A small mechanical bird stands on this post, and the rod that moves its beak runs up inside. The post stands in a floor flange with a 4.55 mm bore, 5 mm deep; its upper end goes 7 mm into an equal bore under the bird, and the two seats are 17.6 mm apart. The rod is 0.8 mm thick, parallel to the post and 1.1 mm off its axis, and must not rub. A fitter's hand may push the bird sideways with 10 N, some 27 mm above the flange's mouth. 300 a year, for dry rooms.

Stock brass tube does the job with two saw cuts; drilling a bar would only make the same tube at more cost. Brass also takes the solder at the bird's end and glue in the flange.

The outside is 4.5 mm, which leaves a thin film in both sockets, and the length is 17.6 mm from seat to seat.

The wall is the real choice. The rod reaches 1.1 + 0.4 = 1.5 mm from the axis. With a 0.5 mm wall the bore is 3.5 mm, so the rod clears it by 0.25 mm. At the flange's mouth the fitter's push gives 10 × 27 = 270 N mm on a section modulus of 5.7 mm³, or 47 MPa, which brass tube bears easily.

CAD program (FreeCAD, mm):

```python
"""Short post."""

import FreeCAD as App
import Part
from FreeCAD import Vector

SHELL_T = 0.6
RING_Z = 69
FLOOR_TOP = RING_Z - SHELL_T
RED_AT = (0, 0, 117)
YELLOW_AT = (25.5, 16, 90)
POST_D = 4.5
POST_WALL = 0.5
SOCKET_Z = -4
POST_LENGTHS = [bird[2] + SOCKET_Z - FLOOR_TOP for bird in (RED_AT, YELLOW_AT)]
length = POST_LENGTHS[1]

tube = Part.makeCylinder(POST_D / 2, length)
hole = Part.makeCylinder(POST_D / 2 - POST_WALL, length + 2, Vector(0, 0, -1))
tube = tube.cut(hole)

result = tube
Part.show(result)
```
